- Cools a video processor in the belly of a small drone. Datum: nose y=0, centreline x=0, ground z=0; mm.
- Processor: 12 x 12, gives off 1.7 W, centred at (0, 73), facing down at z=19.1. A soft thermal pad 11 x 11 x 1.5 goes against it and wants squeezing by about a quarter.
- Fixing: posts for 1.7 mm screws end at z=18.0, at (±10.5, 66.4) and (0, 93); screws come from below.
- Other screw heads hang down to z=18.9 at (±10.5, 87).
- Room: x within ±16, nothing below z=8, y from 63 to 100.
- Air drifts from front to rear.
- Every gram counts. 30,000 a year.

1.7 W needs surface more than thickness, so I take aluminium sheet, 0.5 mm 5052-H32, which folds well. A progressive die pierces it, folds it and parts it from the strip.

The plate is 27 mm wide and 33.2 mm long. Both long edges fold down into fins 8 mm deep, ending at z=9.5, parallel to the air's path. Counting both faces, that makes about 2,850 mm². At an assumed 30 W/m²K it runs 20 K above the air, to be tested. It weighs about 1.9 g.

The top face lies on the posts at z=18.0, which leaves 1.1 mm to the processor and squeezes the 1.5 mm pad by 27%. It also passes 0.9 mm below the neighbouring screw heads. Three 2 mm holes take the screws; the front pair sits close to the processor, where the pad pushes back.

CAD program (FreeCAD, mm):

```python
"""Heat plate. x and y are the drone's; z = 0 is the plate's underside, which lies 17.5 above the ground."""

import FreeCAD as App
import Part
from FreeCAD import Vector

CLEAR = 2.0
LATTICE_X = 10.5
HEAT_PLATE = (13.5, 63.8, 97)
HEAT_T = 0.5
HEAT_FIN = 8
HEAT_SCREWS = [(LATTICE_X, 66.4), (0, 93)]


def pairs(*places):
    """The places and their mirror images across the centre line."""
    return [(side * x, *rest) for x, *rest in places for side in ((1, -1) if x else (1,))]


def rounded_block(half, top, radius):
    """A block from the fins' lower edges up to top, with its two long upper edges rounded."""
    block = Part.makeBox(2 * half, rear - front, top + HEAT_FIN, Vector(-half, front, -HEAT_FIN))
    edges = [e for e in block.Edges
             if abs(e.CenterOfMass.z - top) < 1e-4 and abs(abs(e.CenterOfMass.x) - half) < 1e-4]
    return block.makeFillet(radius, edges)


half, front, rear = HEAT_PLATE
plate = rounded_block(half, HEAT_T, 2 * HEAT_T).cut(rounded_block(half - HEAT_T, 0, HEAT_T))
for x, y in pairs(*HEAT_SCREWS):
    plate = plate.cut(Part.makeCylinder(CLEAR / 2, HEAT_T, Vector(x, y, 0)))

result = plate.removeSplitter()
Part.show(result)
```
